A quarter turn of this screwdriver-operated knob chooses manual or automatic reset in an overload relay by setting how far a trip flag may slide forward. Behind the case's front face, the flag's nose rests at 13.3 mm and has to stop at 11.1 mm in automatic mode but run on to 8.4 mm in manual mode; it is 2 mm high, centred 2.7 mm below the knob's axis, reaches from 2.1 mm left of it to 0.8 mm right, seen from the front, and must be pushed back if the knob is turned to automatic after a trip. The knob sits in a 6.8 mm hole through the 1.6 mm front wall and a slot 6.4 mm wide from 3.9 to 5.1 mm deep, beside a 70° stop lug at 1.7 to 2.8 mm that starts 3.45 mm to the right of the axis; a leaf spring lies 2.6 mm above the axis from 5.4 mm back and should hold both positions. The yearly need is 50,000.

Two stopping depths a quarter turn apart call for a face cam on the knob's rear end. Its high face lies 11.1 mm deep and halts the flag early. Its low face, at 8.4 mm, lets the flag make its full travel. A ramp 2.1 mm wide joins them, so turning to automatic after a trip slides the nose back 2.7 mm instead of jamming against a step.

Ahead of the cam the shaft is a 5.2 mm square. Its flats lie 2.6 mm from the axis, where the leaf spring rests, and its rounded corners lift the spring by about 0.46 mm between positions. Each mode is thus felt and held.

A sector of 200° meets the 70° lug after 360 - 70 - 200 = 90°. It also keeps the knob behind the front wall, while a 6.2 mm journal turns in the slot.

PA6 V0 is injection moulded, with a 2.4 mm hole from the rear that leaves walls of about 1.4 mm at the flats. The arrow-shaped slot points to the mode.

The part in CadQuery (millimetres):

```python
"""Mode selector."""

from math import cos, radians, sin, tan
import cadquery as cq

DRAFT = 0.55
PLAY = 0.2
FACE = -83
DIAL_D = 6.6
HUB_D = 6.2
MODE_TURN = 90
SQUARE = 5.2
STOP_ANGLE = 35
SECTOR_R = 4.45
SECTOR_Y = (1.7, 2.9)
JOURNAL_Y = (3.7, 5.3)
FORK = (2, 11.5)
AUTO = 11
MANUAL = 24
AUTO_TRAVEL, FLAG_TRAVEL = (FORK[1] * tan(radians(a)) + FORK[0] * (1 - 1 / cos(radians(a))) for a in (AUTO, MANUAL))
STOP_Y, RAMP = -71.9, (-0.6, 1.5)  # the selector's stop for automatic reset; foot and top of its ramp


def step(start, length, angle):
    return start[0] + length * cos(radians(angle)), start[1] + length * sin(radians(angle))


def disc(start, end, d):
    return cq.Workplane("XZ", origin=(0, start, 0)).circle(d / 2).extrude(start - end)


def dial_head(arrow, turn):
    """A head with an arrow-shaped slot, a sector that stops on the cover's lug, a flange and a journal."""
    last = 360 - STOP_ANGLE - turn
    sector = (
        cq.Workplane("XZ", origin=(0, SECTOR_Y[0], 0))
        .lineTo(*step((0, 0), SECTOR_R, STOP_ANGLE))
        .threePointArc(step((0, 0), SECTOR_R, (STOP_ANGLE + last) / 2), step((0, 0), SECTOR_R, last))
        .close()
        .extrude(SECTOR_Y[0] - SECTOR_Y[1])
    )
    outline = [(-2.6, -0.5), (0.8, -0.5), (0.8, -1.5), (2.7, 0), (0.8, 1.5), (0.8, 0.5), (-2.6, 0.5)]
    slot = (
        cq.Workplane("XZ", origin=(0, -0.2, 0))
        .polyline([step(step((0, 0), u, arrow), v, arrow + 90) for u, v in outline])
        .close()
        .extrude(-0.2 - 1.2)
    )
    return (
        disc(-0.2, SECTOR_Y[1], DIAL_D)
        .union(sector)
        .union(disc(SECTOR_Y[1], JOURNAL_Y[0], 7.6))
        .union(disc(*JOURNAL_Y, HUB_D))
        .cut(slot)
    )


stop = STOP_Y - FACE
end = stop - FLAG_TRAVEL + AUTO_TRAVEL

# four flats for the detent spring
detent = (
    cq.Workplane("ZX", origin=(0, JOURNAL_Y[1], 0))
    .placeSketch(cq.Sketch().rect(SQUARE, SQUARE).vertices().fillet(1.5))
    .extrude(end - JOURNAL_Y[1], taper=DRAFT)
)

# a face cam: its top halts the flag early, for automatic reset
cam = (
    cq.Workplane(cq.Plane(origin=(0, 0, 0), xDir=(1, 0, -1), normal=(1, 0, 1)))
    .polyline([(-3, end), (RAMP[0], end), (RAMP[1], stop), (-3, stop)])
    .close()
    .extrude(SQUARE, both=True)
)

bore = cq.Workplane("XZ", origin=(0, stop, 0)).circle(2.4 / 2).extrude(stop - 2.6, taper=DRAFT)

selector = (
    dial_head(90, MODE_TURN)
    .union(detent)
    .union(disc(end, stop, SQUARE - PLAY))
    .cut(cam)
    .cut(bore)
)

result = selector
```
